- A user turns this by hand, from below, to fasten a syringe's piston to a pump's arm. It must stay in the arm when the syringe is off.
- Datum: the arm's underside, heights in mm.
- Arm: M5 thread from 0 to 2.5 (core 4.2), then a 6.8 mm bore up to 9.5, where the piston's foot stands.
- Foot: tapped M5, 6 deep.
- The arm is 9.6 wide at the screw, but its lower edges are rounded 0.8, so the underside is flat over a width of 8; a plate stands 15.5 behind the axis.
- Pull in use: up to 67 N. Finger torque: about 300 N mm.
- Drips of ethanol and dilute bleach, wiped off.
- Demand: 1,000 a year.

If one long thread held arm and foot together, it could lock with a gap between them. So the thread is 7 mm long, as long as the arm's wide bore, above a neck 4 mm across and 8 mm long. As the tip reaches the foot, the thread has just left the arm's, and the neck passes its 4.2 mm core. Run back, the thread catches in the arm again and keeps the screw there.

Seated, the tip stands 15 mm up, 5.5 mm into the foot, with 5 mm of full thread.

An 8.5 mm boss bears under the arm; its chamfer leaves a face 7.7 mm across, which keeps to the arm's 8 mm flat. With friction of 0.15, torque over clamp force is 0.13 + 0.39 + 0.48 = 1.0 mm, so 300 N mm clamps with 300 N, over four times the pull. The neck then carries 24 MPa.

The head is 17 mm across for fingers and clears the plate by 7 mm. All of it is round, so it is turned from stainless 303 and passivated.

The part in FreeCAD (millimetres):

```python
"""Piston screw. The arm's short thread keeps it and leads it up to the pad; there it runs out of the arm's thread and into the piston's foot, until its boss seats under the arm.
The head's knurl is made but not drawn"""

import FreeCAD as App
import Part
from FreeCAD import Vector

SEAT_DEPTH = 7
THUMB_D, THUMB_T, THUMB_BOSS_D, THUMB_BOSS_H, THUMB_NECK_D, THUMB_DROP = 17, 3.5, 8.5, 3.5, 4, 8
THUMB_NECK_L, THUMB_TIP_L = THUMB_DROP, SEAT_DEPTH  # reaches 5.5 into a foot that is tapped M5 x 6


def turned(*points):
    """Revolves an outline of (radius, z) about z."""
    outline = [Vector(radius, 0, z) for radius, z in points]
    face = Part.Face(Part.makePolygon(outline + outline[:1]))
    return face.revolve(Vector(0, 0, 0), Vector(0, 0, 1), 360)


head, tip = -THUMB_BOSS_H - THUMB_T, THUMB_NECK_L + THUMB_TIP_L
r, boss, neck = THUMB_D / 2, THUMB_BOSS_D / 2, THUMB_NECK_D / 2

result = turned((0, head), (r - 0.4, head), (r, head + 0.4), (r, -THUMB_BOSS_H - 0.4), (r - 0.4, -THUMB_BOSS_H), (boss, -THUMB_BOSS_H), (boss, -0.4),
                (boss - 0.4, 0), (neck, 0), (neck, THUMB_NECK_L), (2.5, THUMB_NECK_L), (2.5, tip - 0.5), (2, tip), (0, tip))
Part.show(result)
```
